One side of a robot's wrist turns on a reducer; this part is the pivot on the other side, and a drive shaft runs through its middle.

Datum is the wrist's side face on the pivot axis, outward positive. The wrist has a 28 H7 bore and four M4 threads on a 40 circle, at 60° steps. The pivot's ball bearing, 50 × 65 × 7, sits in the fork from +4 to +11, with a loose spacer ring between it and the wrist.

The 8 mm shaft needs two 22 × 7 bearings of its own, the inner one from +2.1 to +9.1. A 49 mm belt pulley on the shaft runs from +23.5 to +36.2, with a 0.5 mm shim under it, and the belt pulls sideways with up to 200 N. The wrist's share of load is about 200 N.

Numbers: 1,200 a year.

Pivot and shaft share one axis, so a single turned piece carries both, in C45 because a bearing ring is pressed on it.

From the wrist outward: a 27.97 mm pilot, 3.5 mm long before its chamfer, centres it in the 28 mm bore. The 50.01 mm journal grips the bearing's inner ring. A 54 mm collar from +11 to +16 holds that ring against the spacer. A 30 mm nose then runs to +23 and stops just under the pulley's shim.

The second shaft bearing sits in that nose, from +16 to +23, right beside the pulley. The belt still pulls 10.3 mm beyond this bearing's middle, and the two bearings stand only 13.9 mm apart, so this one carries 200 × (10.3 + 13.9) / 13.9, or about 350 N. Its static rating is about 1,300 N. Both seats are 22.02 mm, with an 18 mm bore between them as a shoulder for each.

The four M4 screws are sunk into the collar's face, clear of the pulley. About 6.7 mm of steel stays between their holes and the bearing seats.

CAD program (FreeCAD, mm):

```python
"""Trunnion. Z runs outward along the pivot axis, and the wrist's side face, the brief's datum, lies at z = 53."""

import math
import FreeCAD as App
import Part
from FreeCAD import Vector

Z = Vector(0, 0, 1)
CENTRE = (0, 0)
WRIST_OFFSET = 30  # the axis on which the tool turns passes the pivot axis at this distance
PILOT_PLAY = 0.03
RING_GRIP, RING_PLAY = 0.01, 0.02  # the wrist's bearings are tight on k5 journals and slide in H7 seats
CLEAR = {3: 3.4, 4: 4.5, 5: 5.5, 6: 6.6, 8: 9, 10: 11}
SINK = {3: 6.5, 4: 8, 5: 10, 6: 11, 8: 15, 10: 18}


def polar(centre, r, angle):
    return centre[0] + r * math.cos(math.radians(angle)), centre[1] + r * math.sin(math.radians(angle))


def ring(centre, d, count, start=0):
    return [polar(centre, d / 2, start + 360 * k / count) for k in range(count)]


PULLEY_HUB = 6
BEARING_D, BEARING_W, SHIM = 22, 7, 0.5  # the shaft's two bearings; shim rings are chosen to set the mesh of the bevel gear on its inner end
BEARING_SEAT = BEARING_D + RING_PLAY
MODULE = 1
PINION_TEETH = 18
SPINDLE_TEETH = 76
MESH_SET = 0.04
MITRE_BACK = 19
PAD_Y = 64
PULLEY_Y = 70.5
WRIST_Y = 53
TRANSFER = (math.sqrt((MODULE * (PINION_TEETH + SPINDLE_TEETH) / 2 - MESH_SET) ** 2 - WRIST_OFFSET ** 2), 0)
HUB_CIRCLE = 40
TRUNNION_SCREWS = ring(CENTRE, HUB_CIRCLE, 6, 30)[1:5]
TRUNNION_PILOT, TRUNNION_FACE, TRUNNION_END = 28, 69, PULLEY_Y + PULLEY_HUB - SHIM


def lathed(outside, inside):
    """Outside and inside of a turned piece as (diameter, z), with z rising."""
    points = [Vector(d / 2, 0, z) for d, z in outside + inside[::-1]]
    profile = Part.Face(Part.makePolygon(points + points[:1]))
    return profile.revolve(Vector(0, 0, 0), Z, 360)


REAR_JOURNAL = 50 + RING_GRIP
MITRE_BEARING_Y = TRANSFER[0] + MITRE_BACK
TRUNNION_SHAPE = ([(TRUNNION_PILOT - 1, 49), (TRUNNION_PILOT - PILOT_PLAY, 49.5), (TRUNNION_PILOT - PILOT_PLAY, WRIST_Y), (49, WRIST_Y), (REAR_JOURNAL, WRIST_Y + 0.5), (REAR_JOURNAL, PAD_Y),
                   (54, PAD_Y), (54, TRUNNION_FACE - 0.5), (53, TRUNNION_FACE), (30, TRUNNION_FACE), (30, TRUNNION_END - 0.5), (29, TRUNNION_END)],
                  [(BEARING_D + 1, 49), (BEARING_D + 1, MITRE_BEARING_Y - 1), (BEARING_SEAT, MITRE_BEARING_Y), (BEARING_SEAT, MITRE_BEARING_Y + BEARING_W), (18, MITRE_BEARING_Y + BEARING_W),
                   (18, TRUNNION_END - BEARING_W), (BEARING_SEAT, TRUNNION_END - BEARING_W), (BEARING_SEAT, TRUNNION_END - 0.4), (BEARING_D + 0.8, TRUNNION_END)])
# diameter and depth from the trunnion's face
TRUNNION_CUTS = {"screw holes": (CLEAR[4], TRUNNION_FACE - WRIST_Y + 0.5), "counterbores": (SINK[4], 4.5)}
blank = lathed(*TRUNNION_SHAPE)

result = blank
for d, depth in TRUNNION_CUTS.values():
    tools = [Part.makeCylinder(d / 2, depth, Vector(x, y, TRUNNION_FACE - depth)) for x, y in TRUNNION_SCREWS]
    result = result.cut(tools)

Part.show(result)
```
